- Large wheel of the reduction between a model boat engine and its propeller.
- Pinion: hardened steel, 24 teeth, module 1, 20 degree pressure angle, 7 mm wide, teeth thinned by 0.08 mm. Shaft centres 33 mm apart.
- Hub: aluminium, with a knurled seat 12.08 mm across, a 23 mm flange on one side and a 15 mm washer and nut on the other.
- Backlash wanted: 0.1 to 0.2 mm.
- 0.2 N m mean torque at the pinion, in pulses from a single cylinder; pinion speed up to 25,000 rpm.
- Open to spray, with no oil bath; should run quietly.
- 3,000 a year.

Steel on steel at this speed would be loud and would need oil: the pitch line runs at π × 24 mm × 417 rev/s = 31 m/s. I use phenolic laminate, which is quiet, light and tolerates dry running against a hard pinion.

The mean tooth load is 0.2 N m / 12 mm = 17 N. Over a 7 mm face at module 1 that is about 6 MPa of bending, which leaves room for the engine's pulses. The width equals the pinion's, so the whole face works.

Centres of 33 mm ask for 42 teeth, a ratio of 1.75:1. The teeth are thinned by 0.08 mm, which together with the pinion gives 0.16 mm of backlash.

The blank is a plain disc with a 12 mm bore, pressed on the knurl and clamped between flange and washer. With no boss in the way, the hob runs out freely on both sides.

CAD program (FreeCAD, mm):

```python
"""Driven gear."""

from math import acos, cos, degrees, pi, radians, sin, tan

import FreeCAD as App
import Part
from FreeCAD import Vector


def polar(r, angle):
    return Vector(r * cos(radians(angle)), r * sin(radians(angle)), 0)


def spline(points):
    curve = Part.BSplineCurve()
    curve.interpolate(points)
    return curve.toShape()


MODULE = 1
GEAR_TEETH = 42
BACKLASH = 0.08
GEAR_W = 7
GEAR_BORE = 12
teeth = GEAR_TEETH
width = GEAR_W
bore = GEAR_BORE

pitch = MODULE * teeth / 2
base, root, tip = pitch * cos(radians(20)), pitch - 1.25 * MODULE, pitch + MODULE
involute = lambda r: tan(acos(min(base / r, 1))) - acos(min(base / r, 1))
half = lambda r: degrees((pi * MODULE / 2 - BACKLASH) / (2 * pitch) + involute(pitch) - involute(r))
radii = [root + (tip - root) * i / 4 for i in range(5)]

profile = []
for a in [360 * k / teeth for k in range(teeth)]:
    rising = [polar(r, a - half(r)) for r in radii]
    falling = [polar(r, a + half(r)) for r in reversed(radii)]
    next_root = polar(root, a + 360 / teeth - half(root))
    profile += [
        spline(rising),
        Part.Arc(rising[-1], polar(tip, a), falling[0]).toShape(),
        spline(falling),
        Part.Arc(falling[-1], polar(root, a + 180 / teeth), next_root).toShape(),
    ]

gear = Part.Face(Part.Wire(profile)).extrude(Vector(0, 0, width))
gear = gear.cut(Part.makeCylinder(bore / 2, width))

result = gear
Part.show(result)
```
